Twelve a year, four to a robot: the part of a combat robot's wheel that grips a painted plywood floor. Two sit on each wheel, one on either face of a plastic core.

From the wheel's axis, the core offers six M2 screws at 32 mm radius, 60° apart, in lugs of 2.8 mm radius. Its rim is 59 mm across.

The chassis is set for an axis 36.8 mm above the floor with the wheel at rest. The surrounding guard leaves 40 mm of radius. The screws are 18 mm long and also pass 10.8 mm of core and a 2.2 mm nut.

A wheel pushes with up to 0.3 N m. Assume that a single point of contact may have to take all of it. Floor joints, metal chips and opponents' weapons will knock the edges about, and the wheel should stay light.

Grip on wood comes from thin points that dig in. The ring is laser cut from 0.91 mm titanium, which is light and tough enough for knocks, and needs only tumbling afterwards.

Twelve spikes stand round a 70 mm ring. At rest the wheel stands on two of them, so the tip radius is 36.8/cos 15° = 38.1 mm. That leaves 1.9 mm to the guard. Fewer spikes would make the axis rise and fall more than the present 1.3 mm.

Each spike tapers from 3.6 mm at its root to 0.8 mm. If one takes the whole push, 0.3/0.0381 = 7.9 N, its worst section, 1 mm below the tip, sees 7.9 × 1/0.39 = 20 MPa.

The band is only 4.2 mm wide. At each screw it swells into a lug of 2.8 mm radius round a 2.2 mm hole. Every second spike stands over a lug, so its load goes straight into a screw.

CAD program (FreeCAD, mm):

```python
"""Cleat ring."""

import FreeCAD as App
import Part
from FreeCAD import Vector

CLEAR = {2: 2.2, 3: 3.4, 4: 4.5}  # for metric screws
SPIKE_R, SPIKES = 38.1, 12
RING_T = 0.91
RING_OD = 70
RING_ID = 61.6
SPIKE_ROOT, SPIKE_TIP = 3.6, 0.8
LUGS, LUG_CIRCLE, LUG_R = 6, 32, 2.8


def polar(shape, count):
    return [shape.rotated(Vector(0, 0, 0), Vector(0, 0, 1), i * 360 / count) for i in range(count)]


ring = Part.makeCylinder(RING_OD / 2, RING_T).cut(Part.makeCylinder(RING_ID / 2, RING_T))

spike = Part.Face(Part.makePolygon([
    Vector(RING_OD / 2 - 0.3, -SPIKE_ROOT / 2, 0),
    Vector(SPIKE_R, -SPIKE_TIP / 2, 0),
    Vector(SPIKE_R, SPIKE_TIP / 2, 0),
    Vector(RING_OD / 2 - 0.3, SPIKE_ROOT / 2, 0),
    Vector(RING_OD / 2 - 0.3, -SPIKE_ROOT / 2, 0),
])).extrude(Vector(0, 0, RING_T))

lug = Part.makeCylinder(LUG_R, RING_T, Vector(LUG_CIRCLE, 0, 0))
hole = Part.makeCylinder(CLEAR[2] / 2, RING_T, Vector(LUG_CIRCLE, 0, 0))

ring = ring.multiFuse(polar(spike, SPIKES) + polar(lug, LUGS)).removeSplitter()
ring = ring.cut(polar(hole, LUGS))

result = ring
Part.show(result)
```
